At the middle of a pyramid puzzle, one part has to hold four axle screws. Their axes meet in one point, the datum, at 109.47° to each other.

- Screws: 3 mm, thread-forming for plastics, with 8 mm of thread. Each tip stands 3.5 mm from the datum, and the owner may turn it 0.5 mm either way to set the tension. At least 5 mm of thread must hold.
- Round each screw, a turning stem of 5.4 mm diameter ends 12.5 mm from the datum. It must not touch this part.
- Other moving pieces stay outside a sphere of 14.7 mm radius.

The worst load is a 90 N pull along one screw. The thread must keep its setting by friction alone. We need 100,000 a year. Our moulds' slides run only square to the mould's opening.

Four arms along the four axes are all that the screws need. Each is 10.5 mm long, which gives 7 mm of engagement and stays 2 mm short of the stem.

ABS suits a thread-forming screw and moulds cheaply. The pilot holes are 2.4 mm, 0.8 of the screw, in arms of 6 mm, so 1.8 mm of wall stands round each. They run 8.5 mm deep, 1.5 mm past the screw's tip, which leaves room to tighten. A 3.8 mm countersink starts the thread and leaves 6.3 mm of thread in the full hole: 90 / (π × 3 × 6.3) = 1.5 MPa in shear.

The part is moulded along one arm, which has draft and its hole moulded in. The other three arms lean 19.5° from square to the pull, where no slide can follow, so their holes are drilled to the same shape. A 2 mm pip opposite the upright arm takes the gate.

The part in CadQuery (millimetres):

```python
"""Core. Four arms, with the same pilot hole in each."""

from math import asin, degrees, radians, tan
import cadquery as cq

LEAN = degrees(asin(1 / 3))  # of a face against its corner's axis
DRAFT = 0.6
ARM_D, ARM_L = 6, 10.5  # of the core
PILOT_D, PILOT_L, MOUTH_D, DRILL_ANGLE = 2.4, 8.5, 3.8, 118
PIP_D, PIP_L = 2, 6.5  # gate pip under the core's hub
THIRDS = [cq.Location((0, 0, 0), (0, 0, 1), turn) for turn in (0, 120, 240)]
NEXT_AXIS = cq.Location((0, 0, 0), (1, 0, 0), -90 - LEAN)  # turns Z onto the axis of the corner toward +Y
SLANTED_ARMS = [third * NEXT_AXIS for third in THIRDS]


def taper(height):
    """What the draft takes off a wall of that height."""
    return height * tan(radians(DRAFT))


def pilot():
    """The countersunk hole for a screw in an arm of the core."""
    point = PILOT_D / 2 / tan(radians(DRILL_ANGLE / 2))
    return (
        cq.Workplane("XZ")
        .polyline([
            (0, ARM_L - PILOT_L - point), (PILOT_D / 2, ARM_L - PILOT_L), (PILOT_D / 2, ARM_L - (MOUTH_D - PILOT_D) / 2),
            (MOUTH_D / 2, ARM_L), (0, ARM_L)])
        .close()
        .revolve(360, (0, 0, 0), (0, 1, 0))
    )


def core_blank():
    """The core as moulded, with the upright pilot hole."""
    blank = cq.Workplane(obj=cq.Solid.makeCone(ARM_D / 2 + taper(ARM_L), ARM_D / 2, ARM_L))
    arm = cq.Workplane("XY").circle(ARM_D / 2).extrude(ARM_L)
    for place in SLANTED_ARMS:
        blank = blank.union(cq.Workplane(obj=arm.val().moved(place)))
    pip = cq.Solid.makeCone(PIP_D / 2, PIP_D / 2 + taper(PIP_L), PIP_L, pnt=cq.Vector(0, 0, -PIP_L))
    return blank.union(cq.Workplane(obj=pip)).cut(pilot())


core = core_blank()
for place in SLANTED_ARMS:
    core = core.cut(cq.Workplane(obj=pilot().val().moved(place)))  # drilled, as the moulds' slides run only square to the pull

result = core
```
